This plate is the moving part of a holding brake. Six springs push it 0.15 mm off a ring magnet and against a friction disc with 245 N; the magnet pulls it back. Datum: the magnet's pole face on the axis, angles from x with y up, seen from the magnet. The poles span 19 to 32 mm and 50 to 64.8 mm in diameter. On a 58 mm circle stand the springs, 4.5 mm across, every 60° from 15°; three fixed posts of 6.2 mm from 45°, which must stop the plate from turning; and three screw heads of 5.5 mm from 105°, fitted from the disc's side after the brake is built. The disc rubs between 42 and 51 mm and brings 2.3 Nm. With the gap open, 3.8 mm lie between disc and gap. A 17.5 mm shaft, which widens to 18 mm at the plate's face toward the disc, passes through, and two wires pass 31.2 mm above the axis. Yearly: 20,000.

The plate carries flux and friction at once, so it is soft steel, DC01, blanked to 65 mm with a 19 mm bore to match the poles.

All 3.8 mm of the space goes into thickness. Holding off 245 N takes about 0.46 mWb, which must cross 2π × 16 × 3.8 = 382 mm² at the inner pole's edge: 1.2 T, short of saturation.

Six open notches, 6.5 mm wide, lie every 60° from 45°. Three fit the posts with 0.15 mm a side, so the plate slides but can't turn; at 2.3 Nm each post takes about 26 N. The other three let the screws in from the disc's side. Between the notches, solid metal meets the springs. A flat 30.8 mm above the axis clears the wires.

With a gap of only 0.15 mm, both faces are ground, from 0.1 mm of stock each. They are phosphated dry, so that the lining grips on steel.

The part in OpenSCAD (millimetres):

```openscad
// Armature. Its face toward the disc lies on z = 0, and z points to the magnet, whose pole face is at z = 3.95 with the gap open.

$fn = 192;

BRAKE_D = 65;
BRAKE_BORE = 19;
BRAKE_CIRCLE = 58;
SPACER_ANGLE = 45;
LEAD_FLAT = 30.8;
ARMATURE_T = 3.8;
NOTCH_W = 6.5;
CORNER_R = 1.2;

// A brake plate with open notches at these angles on the brake's screw circle, and a flat where the coil's cores pass.
module notched_ring(outside, bore, notches) {
    difference() {
        offset(r = CORNER_R) offset(delta = -CORNER_R)
            difference() {
                circle(d = outside);
                translate([-outside / 2, LEAD_FLAT])
                    square(outside);
                for (angle = notches)
                    rotate(angle)
                        hull()
                            for (x = [0, 2 * NOTCH_W])
                                translate([BRAKE_CIRCLE / 2 + x, 0])
                                    circle(d = NOTCH_W);
            }
        circle(d = bore);
    }
}

linear_extrude(height = ARMATURE_T)
    notched_ring(BRAKE_D, BRAKE_BORE, [for (k = [0:5]) SPACER_ANGLE + 60 * k]);
```
